- Job: keep a light desktop robot arm from tipping. Five stand round its base, so 750 are needed a year.
- Datum: the arm's vertical axis and the desk top.
- The socket's end face is at radius 56, 12 wide and 9 high, with 2.6 mm top corners.
- The socket runs in to radius 32.5. It is 4 wide at the desk, 6.6 wide from 1.3 to 4.8 high, and closes at 45° to a 3.4 slot at 6.4 high, open above.
- Farther in, a channel 4 wide in the 2 mm floor runs to radius 24, then steps out to 7.2 wide as far as radius 20.8.
- The foot must reach at least radius 100 and stay inside 130.
- Load: up to 1.3 N upward at the tip.
- Pupils lift the arm by its legs. A broken leg must come out from below with hand tools.

A leg has to stay in when the arm is lifted, yet come out for repair. It is printed flat on its sole in PLA, so the layers run along it and tip load does not peel them apart.

It tapers from 12 × 9 mm at the socket to 9 × 2.4 mm at radius 114. At the socket, 1.3 N × 58 mm gives 75 N mm. Counting only the tongue's 3.2 × 8.2 mm core, that is about 2 MPa.

The tongue is 0.2 mm narrower than the socket between its upright sides, but 0.1 mm wider across the 45° flanks. Those flanks therefore wedge it vertically and sideways.

Two prongs, 1.2 mm thick, spring out behind the step and catch by 0.4 mm each. Bending one that far over about 9 mm strains it by 0.9%, which PLA takes. Tweezers pinch them together from below.

The model, in FreeCAD:

```python
"""Leg."""

import math
import FreeCAD as App
import Part
from FreeCAD import Vector

POCKET_PLAY = 0.2
SOCKET_END, SOCKET_START, LEG_W, LEG_H, LEG_EDGE = 56, 32.5, 12, 9, 2.6
TIP_R, TIP_W, TIP_H, TIP_EDGE = 114, 9, 2.4, 1.2
GROOVE_END, GROOVE_W, GROOVE_DEPTH = 94, 3.4, 0.8
TONGUE_FOOT, TONGUE_W, TONGUE_NECK = 4, 6.6, 6.4
TONGUE_PLAY, TONGUE_GRIP = 0.2, 0.1  # a tongue is narrower than its socket between its sides, and wider between its slanted flanks
PRONG_END, PRONG_W, PRONG_TIP, PRONG_H, PRONG_GAP = 21.5, 1.2, 0.9, 1.6, 1.2
CATCH_R = 24
BARB_H = 0.6
UNDER = 1  # the leg's sections reach this far below z = 0, where the underside is then cut flat


def leg_section(x, width, height, edge):
    y, bend = width / 2, edge * (1 - math.sqrt(0.5))
    a, b = Vector(x, -y, -UNDER), Vector(x, y, -UNDER)
    c, d = Vector(x, y, height - edge), Vector(x, y - edge, height)
    e, f = Vector(x, edge - y, height), Vector(x, -y, height - edge)
    return Part.Wire([
        Part.makeLine(a, b),
        Part.makeLine(b, c),
        Part.Arc(c, Vector(x, y - bend, height - bend), d).toShape(),
        Part.makeLine(d, e),
        Part.Arc(e, Vector(x, bend - y, height - bend), f).toShape(),
        Part.makeLine(f, a),
    ])


def tongue_section(x, top, play=0.0, grip=0.0):
    """An octagon with a keel: its 45 degree flanks wedge it up, down and sideways, and print without support."""
    foot, wide, keel = ((w - play) / 2 for w in (TONGUE_FOOT, TONGUE_W, GROOVE_W))
    rise, out = (TONGUE_W - TONGUE_FOOT) / 2, (play + grip) / 2
    half = [(foot + out, 0), (wide, rise - out), (wide, TONGUE_NECK - (wide - keel) + out), (keel, TONGUE_NECK + out), (keel, top)]
    points = [Vector(x, y, z) for y, z in half + [(-y, z) for y, z in half[::-1]]]
    return Part.Face(Part.makePolygon(points + points[:1]))


slope = math.degrees(math.atan2(LEG_H - TIP_H, TIP_R - SOCKET_END))
leg = Part.makeLoft([leg_section(SOCKET_END, LEG_W, LEG_H, LEG_EDGE), leg_section(TIP_R, TIP_W, TIP_H, 1.6)], True)
leg = leg.cut(Part.makeBox(TIP_R - SOCKET_END + 2, LEG_W + 2, UNDER + 1, Vector(SOCKET_END - 1, -LEG_W / 2 - 1, -UNDER - 1)))
tip_edges = [e for e in leg.Edges if abs(e.CenterOfMass.x - TIP_R) < 0.001 and e.CenterOfMass.z > 0.1]
leg = leg.makeFillet(TIP_EDGE, tip_edges)

# the groove runs along the sloping top and is open at the shoulder
r, length = GROOVE_W / 2, GROOVE_END - SOCKET_END
a, b = Vector(-r, -r, -GROOVE_DEPTH), Vector(length - r, -r, -GROOVE_DEPTH)
c, d = Vector(length - r, r, -GROOVE_DEPTH), Vector(-r, r, -GROOVE_DEPTH)
groove = Part.Face(Part.Wire([
    Part.makeLine(a, b),
    Part.Arc(b, Vector(length, 0, -GROOVE_DEPTH), c).toShape(),
    Part.makeLine(c, d),
    Part.makeLine(d, a),
])).extrude(Vector(0, 0, 2 * GROOVE_DEPTH))
groove.Placement = App.Placement(Vector(SOCKET_END, 0, LEG_H), App.Rotation(Vector(0, 1, 0), slope))
leg = leg.cut(groove)

# the tongue is pushed in between the socket's cheeks, which grip its four flanks, and the shoulder stops on the socket's end
tongue_end = SOCKET_START + 0.5
tongue = tongue_section(SOCKET_END, LEG_H - GROOVE_DEPTH, TONGUE_PLAY, TONGUE_GRIP).extrude(Vector(tongue_end - SOCKET_END, 0, 0))
tongue = tongue.makeChamfer(0.4, [e for e in tongue.Edges if abs(e.CenterOfMass.x - tongue_end) < 0.001])
leg = leg.fuse(tongue).removeSplitter()

# two barbed prongs keep it there; they lie unbent once it is home
inner, outer, root, heel = PRONG_GAP / 2, PRONG_GAP / 2 + PRONG_W, SOCKET_START + 1.5, CATCH_R - POCKET_PLAY
points = [Vector(x, y, 0) for x, y in [
    (root, inner), (root, outer), (heel, outer), (heel, outer + BARB_H), (heel - 0.6, outer + BARB_H),
    (PRONG_END, outer + 0.1), (PRONG_END, outer + 0.1 - PRONG_TIP)]]
prong = Part.Face(Part.makePolygon(points + points[:1])).extrude(Vector(0, 0, PRONG_H))
leg = leg.multiFuse([prong, prong.mirror(Vector(0, 0, 0), Vector(0, 1, 0))]).removeSplitter()

result = leg
Part.show(result)
```
